Each end wall of a pool cleaner's dirt basket needs a filter on its inner face, holding back everything over 0.2 mm. That makes 120,000 a year, left and right together.

Draw the wall from its lower front outside corner. The foot runs 85.5 mm to the rear. The front edge leans forward by 1° and the rear edge backward by 13.5°. The rim starts 145 mm up at the front and falls rearward at 22°. The adjoining walls and the floor take up 2.4 mm inside these edges.

The wall has four windows. They stay 10 mm inside the front, rear and foot edges and 15 mm below the rim, with 6 mm bars between them. The wall is ABS and the filter is glued to it. It is rinsed with a hose and always wet with chlorinated water.

A single sheet over all four windows is quicker to glue than four small ones, and the bars between them support it.

Its outline follows the wall 6 mm inside every edge. That leaves 3.6 mm to the neighbouring walls and floor, so the sheet lies flat and stays out of the rounded corners. Round the windows it gives a glue margin of 4 mm, and 9 mm along the rim. The result is a four-sided piece about 75 mm long at the foot and 130 mm high at the front.

The fabric is polyester with 180 micron openings, 0.3 mm thick: finer than the 0.2 mm asked for, without slowing the water more than needed.

It is cut on a steel-rule die. The weave has no right or wrong side, so one die serves both ends of the basket, with the sheet turned over.

The part in CadQuery (millimetres):

```python
"""Side mesh: x forward, y up from the wall's foot. The wall's lower front outside corner lies at x = -38.5, y = 0."""

from math import radians, tan
import cadquery as cq

BASKET_Z = 21
BASKET_FRONT = -38.5
BASKET_REAR = -124
BASKET_RIM = 166
BASKET_SLOPE = 22
BASKET_RAKE = 13.5
MESH = 0.3


def slope(angle):
    return tan(radians(angle))


BASKET_TOP = cq.Plane(
    origin=(BASKET_FRONT + (BASKET_RIM - BASKET_Z) * slope(1), 0, BASKET_RIM),
    xDir=(1, 0, slope(BASKET_SLOPE)),
    normal=(-slope(BASKET_SLOPE), 0, 1),
)


def basket_side(inset, top, thickness):
    """The side (x, height over the foot), inset from the front, rear and foot edges and top from the rim."""
    side = (
        cq.Workplane("XY")
        .polyline([
            (BASKET_REAR, 0),
            (BASKET_FRONT, 0),
            (BASKET_FRONT + 200 * slope(1), 200),
            (BASKET_REAR - 200 * slope(BASKET_RAKE), 200),
        ])
        .close()
        .offset2D(-inset, "intersection")
        .extrude(-thickness)
    )
    rim = BASKET_TOP.toWorldCoords((0, 0, -top))
    above = (
        cq.Workplane("XY")
        .polyline([
            (rim.x + u, rim.z - BASKET_Z + u * slope(BASKET_SLOPE) + v)
            for u, v in ((-200, 0), (50, 0), (50, 300), (-200, 300))
        ])
        .close()
        .extrude(2 * thickness, both=True)
    )
    return side.cut(above)


result = basket_side(6, 6, MESH)
```
